Design the power button in the back of a toy robot's head. Datum: head centre, y back, z up. The button slides along y on the line x −13.4, z −8.1.

It comes in from inside, through a hole 5.1 mm wide at its inner end and 5.0 at the skin. The hole's inner end is a flat face at y 14.2. A keyway 1.4 wide runs from the hole toward +x, out to x −9.4 and as deep as y 16.4. The head's skin is a sphere of radius 25.25.

Behind the button is a tactile switch: stem 3.5 across, top at y 12.7, 0.25 travel, 1.6 N. Stacked tolerances must never hold it pressed, and the button must not fall out. 200,000 a year.

The skin slopes about 38° where the button comes through, so its top is cut to a sphere 0.5 mm outside the head's. It then follows the head and still stands proud when pressed by 0.25 mm. A top shaped like that may not turn, hence the 1.1 mm key in the keyway. The key ends 3.3 mm from the button's axis, at x −10.1, and the hole's wall is at 2.55, so when the shaft moves over by its 0.2 mm of room 0.55 mm still catches. A key that ended at 2.8 mm would then catch by only 0.05 mm, which moulding errors can use up. At 3.3 mm it also stays clear of the keyway's end.

A 5.9 mm flange keeps the button in. Its front face is at y 13.9, which leaves 0.3 mm before the stop, so small errors in the shell or switch don't press the stem. The shaft has about 0.2 mm of room all round.

It is moulded in ABS and cored from behind by a 2 mm hole, which thins the middle and its sink. The switch's stem bears on the ring round that hole.

The model, in CadQuery:

```python
"""Button."""

import math
import cadquery as cq

DRAFT, RIB_DRAFT = 1.0, 0.6  # plastics
FIT = 0.1  # between pieces that stay put
HEAD_R = 25.25
CELL_D = 11.6
CELL_Y = 14.8
BAY_WALL = 1.2
BAY_FLOOR = CELL_Y - CELL_D / 2 - FIT
BUTTON_AT, BUTTON_D, BUTTON_PROUD = (-13.4, -8.1), 4.6, 0.5
BUTTON_STOP_Y, BUTTON_FLANGE_D, BUTTON_KEY = 14.2, 6, 1.1
BUTTON_FLANGE_Y = BUTTON_STOP_Y - 0.3  # free play, so that no tolerance holds the switch pressed
SWITCH_H = 5
SWITCH_BOARD_Y = BAY_FLOOR - BAY_WALL


def tan(angle):
    return math.tan(math.radians(angle))


def post(at, y_tip, y_root, d, draft=DRAFT):
    """A round boss or hole, d across at its tip and wider toward its root."""
    length = abs(y_root - y_tip)
    way = cq.Vector(0, math.copysign(1, y_root - y_tip), 0)
    cone = cq.Solid.makeCone(d / 2, d / 2 + length * tan(draft), length, cq.Vector(at[0], y_tip, at[1]), way)
    return cq.Workplane(obj=cone)


x, z = BUTTON_AT
key_length = BUTTON_FLANGE_D / 2 + 0.3
key = (
    cq.Workplane("ZX", origin=(x, BUTTON_FLANGE_Y, z))
    .center(0, key_length / 2)
    .rect(BUTTON_KEY, key_length)
    .extrude(BUTTON_STOP_Y + 1.6 - BUTTON_FLANGE_Y, taper=DRAFT)
)

button = (
    post(BUTTON_AT, 24, BUTTON_FLANGE_Y, BUTTON_D - 0.1, RIB_DRAFT)
    .intersect(cq.Workplane().sphere(HEAD_R + BUTTON_PROUD))
    .faces("%SPHERE")
    .edges()
    .fillet(0.4)
    .union(post(BUTTON_AT, SWITCH_BOARD_Y + SWITCH_H, BUTTON_FLANGE_Y, BUTTON_FLANGE_D - 0.1))
    .union(key)  # the key catches even with the shaft pushed over
    .cut(post(BUTTON_AT, 17.5, 11, 2))
)

result = button
```
